A bench centrifuge of 0.5 kg needs a floor that closes its housing and carries the circuit board. Datum: rotor axis, bench at z 0, front at −y; mm.

- Closes the housing at z 4, inside a wall of radius 78.5 in front, x ±76.2 and y 76.8 behind.
- Housing bosses end at z 44, at (±34, −50) and (±34, 52); they take 2.9 x 9.5 tapping screws, driven from below.
- Board 42 x 82, underside at z 14, same screws at x 22 and 56, y −36 and 38.
- Two latch runners, 5 wide, at x ±19.5, underside z 13, rear end y −50: carry them and stop them after 3.3.
- Rubber feet with 5 mm necks at (±30, −60) and (±37, 62), for a 2 mm floor.
- Drain pipes of 6.2 pass at (±20, −69) and (3, 69).
- The motor above the middle needs air. Mains inside; 10 N presses on the lid.
- Yearly need: 20,000.

The screws are only 9.5 mm long, yet the bosses end 38 mm above the floor. Four hollow posts therefore rise to z 44, with a 7 mm bore for the screw and driver and a 2 mm roof under the boss. That leaves 7.5 mm of thread in the boss. The post walls are 1.6 mm, and ribs 4 mm high tie the posts together.

The base is injection moulded in flame-retardant ABS because mains parts stand on it. Every hole and rib lies along the mould's opening direction, so the tool needs no slides.

Narrow rails at z 13 carry the latch runners, and ribs at y −46.7 stop them after 3.3 mm. Four short posts hold the board at z 14. The drain holes are 7.2 mm, 0.5 mm clear of the pipes all round. Sixteen slots of 26 x 2 mm let air in beneath the motor. The edge keeps 0.25 mm from the housing.

The part in CadQuery (millimetres):

```python
"""Base."""

import math
import cadquery as cq

SIDES = (-1, 1)


def sin(angle):
    return math.sin(math.radians(angle))


def cos(angle):
    return math.cos(math.radians(angle))


def tan(angle):
    return math.tan(math.radians(angle))


WALL, RIB, PLAY, DRAFT = 2, 1.3, 0.25, 0.6
FOOT_H = 4
SKIRT, SKIRT_DRAFT = (80.5, 78.8), 4
FLANK_OFFSET, TAPER_ANGLE, CORNER_R = 16, 42, 20  # the flanks' arcs are centred beyond the axis; straight runs lead on to the back
FACET_X, FACET_R = 78.2, 110  # the flattened grips on both sides
DECK_Z = 59
DRAINS = [(-20, -69), (20, -69), (3, 69)]
DRAIN_D = 6.2
CASE_SCREWS, CASE_SCREW_Z = [(-34, -50), (34, -50), (-34, 52), (34, 52)], 44
BOSS_D = 6.2
PILOT_D = 2.2
SCREW_HOLE = 3.2
YOKE_Y = -61
YOKE_Z = 13
LATCH_TRAVEL = 3.3
RUNNER_X = 19.5
RUNNER_W = 5
RUNNER_L = 9
FEET = [(-30, -60), (30, -60), (-37, 62), (37, 62)]
FOOT_NECK = 5
POST_BORE = 7
BOARD_AT = (39, 1, 14)
BOARD_W = 42
BOARD_L = 82
BOARD_EDGE = 4
BOARD_HOLES = [(i * (BOARD_W / 2 - BOARD_EDGE), j * (BOARD_L / 2 - BOARD_EDGE)) for i in SIDES for j in SIDES]
BOARD_SCREWS = [(BOARD_AT[0] + x, BOARD_AT[1] + y) for x, y in BOARD_HOLES]


def plan(size, inset=0):
    """The outline seen from above: a round front, flatter flanks, straight runs and a straight back."""
    r, back = size[0] - inset, size[1] - inset
    flank_r = r + FLANK_OFFSET
    turn = math.degrees(math.acos((r + FLANK_OFFSET * sin(TAPER_ANGLE)) / flank_r))
    sweep = 90 - TAPER_ANGLE - turn
    (mid_x, mid_y), (corner_x, corner_y) = [
        (flank_r * cos(a) - FLANK_OFFSET, flank_r * sin(a)) for a in (sweep / 2, sweep)
    ]
    x = (r - back * cos(TAPER_ANGLE)) / sin(TAPER_ANGLE)
    outline = (
        cq.Workplane("XY")
        .moveTo(-r, 0)
        .threePointArc((0, -r), (r, 0))
        .threePointArc((mid_x, mid_y), (corner_x, corner_y))
        .lineTo(x, back)
        .lineTo(-x, back)
        .lineTo(-corner_x, corner_y)
        .threePointArc((-mid_x, mid_y), (-r, 0))
        .close()
    )
    return cq.Sketch().face(outline.val()).vertices("not <Y").fillet(CORNER_R - inset)


def post(d, height):
    """A drafted boss or core pin, d across at its tip on z = 0; its root lies at z = height."""
    return cq.Solid.makeCone(
        d / 2, d / 2 + abs(height) * tan(DRAFT), abs(height), cq.Vector(0, 0, 0), cq.Vector(0, 0, height)
    )


def rib(length, width, height):
    """A drafted rib, length by width at its tip on z = 0; its root lies at z = height."""
    lean = abs(height) * tan(DRAFT)
    return (
        cq.Workplane("XY", origin=(0, 0, height))
        .rect(length + 2 * lean, width + 2 * lean)
        .extrude(-height, taper=DRAFT)
        .val()
    )


def place(shape, points, z):
    """Copies of a shape at the points, at height z."""
    return (
        cq.Workplane("XY", origin=(0, 0, z))
        .pushPoints(points)
        .eachpoint(lambda loc: shape.moved(loc), True)
    )


top = FOOT_H + WALL
(left, front), (right, rear) = CASE_SCREWS[0], CASE_SCREWS[-1]
stop_y = YOKE_Y + WALL + RUNNER_L + LATCH_TRAVEL
inset = WALL + PLAY

base = (
    cq.Workplane("XY", origin=(0, 0, FOOT_H))
    .placeSketch(plan(SKIRT, inset))
    .extrude(WALL, taper=SKIRT_DRAFT)
)
for side in SIDES:
    facet = cq.Solid.makeCone(FACET_R - inset, FACET_R - inset - 0.8, DECK_Z)
    base = base.intersect(
        facet.moved(cq.Location(cq.Vector(side * (FACET_X - FACET_R), 0, FOOT_H - 1), cq.Vector(0, 0, 1), 90))
    )

base = (
    base.union(place(post(POST_BORE + 3.2, top - CASE_SCREW_Z), CASE_SCREWS, CASE_SCREW_Z))
    .union(place(post(BOSS_D, top - BOARD_AT[2]), BOARD_SCREWS, BOARD_AT[2]))
    # ribs tie the posts
    .union(place(rib(RIB, rear - front, -4), [(x, (front + rear) / 2) for x in (left, right)], top + 4))
    .union(place(rib(right - left, RIB, -4), [(0, y) for y in (front, rear)], top + 4))
    # a rail and a back stop for each of the latch's runners
    .union(place(rib(RIB, 14, top - YOKE_Z), [(side * RUNNER_X, stop_y) for side in SIDES], YOKE_Z))
    .union(
        place(
            rib(RUNNER_W + 1, RIB, top - YOKE_Z - 2 * WALL),
            [(side * RUNNER_X, stop_y + RIB / 2 + 0.04) for side in SIDES],
            YOKE_Z + 2 * WALL,
        )
    )
    .cut(place(post(POST_BORE, -CASE_SCREW_Z), CASE_SCREWS, CASE_SCREW_Z - WALL))
    .cut(place(post(PILOT_D, 10), BOARD_SCREWS, top - 0.6))
)

holes = (
    cq.Workplane("XY")
    .pushPoints(CASE_SCREWS)
    .circle(SCREW_HOLE / 2)
    .pushPoints(FEET)
    .circle(FOOT_NECK / 2)
    .pushPoints(DRAINS)
    .circle(DRAIN_D / 2 + 2 * PLAY)
    .extrude(DECK_Z)
)
vents = cq.Workplane("XY", origin=(-10, 0, 0)).rarray(5, 34, 8, 2).slot2D(26, 2, 90).extrude(DECK_Z)

result = base.cut(holes).cut(vents)
```
